Four position lamps on a drone each shine through a slit in a plastic wall, and one lens must serve all of them: 200,000 a year, outdoors. The slit is 25.8 x 2 mm; the wall is 1.2 mm thick in two places and about 1.85 mm in the others, where the slit widens to 2.5 mm at one end. Behind it sits a lamp board of 28 x 5 x 0.8 mm, with its LEDs facing the slit and two 1.6 mm holes 23 mm apart on its long centre line. The lens has to carry that board and keep it about 1 mm or more off, to leave room for the LEDs. From the wall's inner face there is about 3 mm of depth before an antenna. No load acts on it beyond vibration and the odd knock.

Light has to pass and knocks have to be survived, so I use clear PC. Moulding makes window, seal and board holder in one piece.

The bar is 25.6 x 1.8 mm, with at least 0.1 mm round it in the slit, and 1.5 mm deep. That is a compromise between the two walls: it stands 0.3 mm proud of the thin one and about 0.35 mm back in the thick one. A flange of 28 x 4.6 x 1 mm lies against the inside, gives the glue a face along both long sides and stops the lens from being pushed out.

Two posts, 2.6 mm thick, hold the board 1 mm above the flange for the LEDs. Pegs of 1.3 mm go on through the board's holes, where a drop of glue holds it. They end 2.8 mm from the wall, flush with the board's back, and that leaves nearly 0.2 mm before the antenna. Posts of 1.2 mm would give the LEDs more room, but they would put the board's back 3 mm from the wall, and at one end of the board the antenna leaves only about 2.98 mm: the two would touch.

The part in CadQuery (millimetres):

```python
"""Lamp lens. z = 0 lies on the inside of the wall, and the bar shines toward -z."""

import cadquery as cq

LAMP_BOARD, LAMP_PEGS, LAMP_PEG_D = (28, 5, 0.8), 23, 1.6
LENS_BAR, LENS_FLANGE, LENS_STAND = (25.6, 1.8, 1.5), (28, 4.6, 1), 1  # with a stand of 1.2 the board would touch the antenna

pegs = [(-LAMP_PEGS / 2, 0), (LAMP_PEGS / 2, 0)]

bar = cq.Workplane("XY").rect(LENS_BAR[0], LENS_BAR[1]).extrude(-LENS_BAR[2])
flange = cq.Workplane("XY").box(*LENS_FLANGE, centered=(True, True, False))

lens = (
    bar.union(flange)
    .pushPoints(pegs)
    .circle(1.3)
    .extrude(LENS_FLANGE[2] + LENS_STAND)
    .pushPoints(pegs)
    .circle(LAMP_PEG_D / 2 - 0.15)
    .extrude(LENS_FLANGE[2] + LENS_STAND + LAMP_BOARD[2])
)

result = lens
```
